A drone's wing panel needs a rear web that ties its ribs and skins together and carries the aileron's hinges.

Measure x outboard from the aircraft's centreline and z up from the plane where the skins meet. The web runs from the root rib's face at x = 212 to the tip rib's face at x = 1077. The space between the skins there falls from about 30 mm (z -10 to +20) to 15 mm (z -3 to +12). Ribs 3 mm thick cross it at x = 405.5, 424.5, 502 and 694.5; they are slotted from the top down to z = 4. One more rib, at x = 890, stops at its front face.

Three hinges with 3.2 mm round shanks pass through at x = 712, 878 and 1044, z = 4.3, each loaded with about 10 N. The hinge gap leaves the rear face open to rain. Two per aircraft, 200 a year.

The web is long, flat and lightly loaded, and it is glued along every edge. Laser-cut 3 mm plywood suits that, and the laser follows the taper at no extra cost. Because rain reaches the rear face, it is painted, with the bond faces masked.

It is 865 mm long and fills the space between the skins, less a glue line, so it holds both skins at the right height.

Four slots, 3.2 mm wide, come up from the lower edge to z = 4 and meet the ribs' own slots. The web drops over the ribs from above and locks them upright before any adhesive is used. At the outermost slot about 12 mm of wood remains above it.

The hinge holes are 3.4 mm, which leaves 0.1 mm of adhesive round each shank. They lie outboard of the last slot, so no hole shares a section with a slot.

The model, in build123d:

```python
"""Rear spar, drawn flat: X runs outboard from the aircraft's centreline, Y is the brief's z, and Z runs through the thickness."""

import functools
import math
from build123d import *

PLY = 3
GLUE = 0.1  # bond line
EDGE = 0.6  # half the thickness of a trailing edge
WING_WALL = 1
ROOT, TIP = 209, 1250
WING = (
    (180, -80, 187, 26.7, 14.3),
    (400, -73, 172, 25.3, 12.4),
    (600, -67, 158, 24, 10.7),
    (800, -61, 144, 22.8, 9),
    (980, -56, 131, 21.7, 7.5),
    (1080, -53, 124, 21, 6.7),
    (1150, -49, 118, 17.5, 6),
    (1205, -36, 110, 12.5, 5.2),
    (1240, -2, 100, 7, 4.4),
    (TIP, 34, 88, 3.6, 3.6),
)
SPAR_Y = 14
REAR_SPAR_Y, REAR_SPAR_LAP = 68.5, 4
CAP_W, CAP_T, CAP_L = 8, 1, 750
BOOM_X = 415
HARD_POINT = 16
RIB_XS = {"Root": ROOT + PLY / 2, "Inner boom": BOOM_X - (HARD_POINT + PLY) / 2, "Outer boom": BOOM_X + (HARD_POINT + PLY) / 2, "Sleeve": 502, "Servo": 694.5, "Middle": 890, "Tip": 1078.5}
AILERON = (697.5, 1075.5, 728, 82, 4.3, (712, 878, 1044))
HINGE_D = 3.2


def solve(error, a, b):
    """Where error changes its sign between a and b."""
    below = error(a) < 0
    for _ in range(36):
        middle = (a + b) / 2
        a, b = (middle, b) if (error(middle) < 0) == below else (a, middle)
    return (a + b) / 2


def fair(values, u):
    """A smooth curve along the values, from the first (u = 0) to the last."""
    k = min(max(int(u), 0), len(values) - 2)
    t = u - k
    a, b, c, d = (2 * values[0] - values[1], *values, 2 * values[-1] - values[-2])[k:k + 4]
    return (a * (1 - t) ** 3 + b * (3 * t ** 3 - 6 * t * t + 4) + c * (1 + 3 * t + 3 * t * t - 3 * t ** 3) + d * t ** 3) / 6


def faired(rows, u):
    return [fair(column, u) for column in zip(*rows)]


@functools.cache
def row_at(rows, x):
    xs = [row[0] for row in rows]
    return faired(rows, solve(lambda u: fair(xs, u) - x, -0.5, len(rows) - 0.5))


def rise(share, fullness, sharp):
    """A conic from an edge (0) to its crest (1): round at sharp = 0, else it leaves a crease."""
    height = 1 - (1 - min(max(share, 0), 1)) ** fullness
    return (math.sqrt(sharp * sharp + height) - sharp) / (math.sqrt(sharp * sharp + 1) - sharp)


def profile(x, v, nose, tail, crest, start, end, sharp):
    """nose and tail are (y, z); the crest is level from start to end."""
    y = nose[0] + (tail[0] - nose[0]) * (1 - math.cos(math.pi * v)) / 2
    if y < start:
        return Vector(x, y, nose[1] + (crest - nose[1]) * rise((y - nose[0]) / (start - nose[0]), 2.1, sharp[0]))
    return Vector(x, y, tail[1] + (crest - tail[1]) * rise((tail[0] - y) / (tail[0] - end), 2 - sharp[1] / 10, sharp[1]))


def wing_point(x, v, side):
    _, nose, tail, top, bottom = row_at(WING, x)
    crest = nose + (tail - nose) * (0.3 if side > 0 else 0.22)
    return profile(x, v, (nose, 0), (tail, side * EDGE), top if side > 0 else -bottom, crest, crest, (0, 3))


def normal(surface, x, v, side):
    across = surface(x + 0.001, v, side) - surface(x, v, side)
    along = surface(x, min(v + 0.0001, 1), side) - surface(x, max(v - 0.0001, 0), side)
    return across.normalized().cross(along.normalized()).normalized() * side


def chord(surface, x):
    return surface(x, 0, 1).Y, surface(x, 1, 1).Y


def spot(surface, x, y, side):
    """The point of a surface over (x, y), and its outward normal."""
    nose, tail = chord(surface, x)
    v = math.acos(min(max(1 - 2 * (y - nose) / (tail - nose), -1), 1)) / math.pi
    return surface(x, v, side), normal(surface, x, v, side)


def level(surface, x, y, side, depth=0):
    """The height of what lies that deep under a surface."""
    point, out = spot(surface, x, y, side)
    return point.Z - depth / out.Z


def window(x0, x1, y0, y1, radius=0, mode=Mode.SUBTRACT):
    """A rectangle between its sides, in the sketch being drawn."""
    with Locations(((x0 + x1) / 2, (y0 + y1) / 2)):
        if radius:
            RectangleRounded(x1 - x0, y1 - y0, radius, mode=mode)
        else:
            Rectangle(x1 - x0, y1 - y0, mode=mode)


def flat(sketch, thick=PLY):
    """A piece cut from sheet, with its middle plane at z = 0."""
    with BuildPart() as plate:
        extrude(sketch, amount=thick / 2, dir=(0, 0, 1), both=True)
    return plate.part


SPAR_FROM, SPAR_TO = ROOT + PLY, RIB_XS["Tip"] - PLY / 2


def wing_inside(x, side, *ys):
    """The bond line under a wing skin at x, where it comes nearest to the parting among the ys."""
    return side * min(side * level(wing_point, x, y, side, WING_WALL + GLUE) for y in ys)


@functools.cache
def cap_line(side):
    """The outer face of a straight spar cap: its height at the root, and its slope."""
    heights = [(x, wing_inside(SPAR_FROM + x, side, SPAR_Y - CAP_W / 2, SPAR_Y + CAP_W / 2)) for x in range(0, CAP_L + 1, 50)]
    slope = (heights[-1][1] - heights[0][1]) / CAP_L
    return side * (min(side * (z - slope * x) for x, z in heights) + GLUE / 2), slope


def under_cap(x, side):
    height, slope = cap_line(side)
    return height + slope * (x - SPAR_FROM) - side * CAP_T


def spar_web(y, lap, ribs, capped):
    start = SPAR_FROM + CAP_L + 1 if capped else SPAR_FROM
    xs = [start + (SPAR_TO - start) * k / 8 for k in range(9)]
    lower, upper = ([(x, under_cap(x, side) - side * 0.03) for x in (SPAR_FROM, start) if capped] + [(x, wing_inside(x, side, y - PLY / 2, y + PLY / 2)) for x in xs] for side in (-1, 1))
    with BuildSketch() as web:
        Polygon(*lower, *upper[::-1], align=None)
        for name in ribs:
            window(RIB_XS[name] - PLY / 2 - GLUE, RIB_XS[name] + PLY / 2 + GLUE, -50, lap)
    return flat(web.sketch)


with BuildPart() as spar:
    add(spar_web(REAR_SPAR_Y, REAR_SPAR_LAP, ("Inner boom", "Outer boom", "Sleeve", "Servo"), False))
    with Locations(*((x, AILERON[4]) for x in AILERON[5])):
        Hole(HINGE_D / 2 + GLUE)

result = spar.part
```
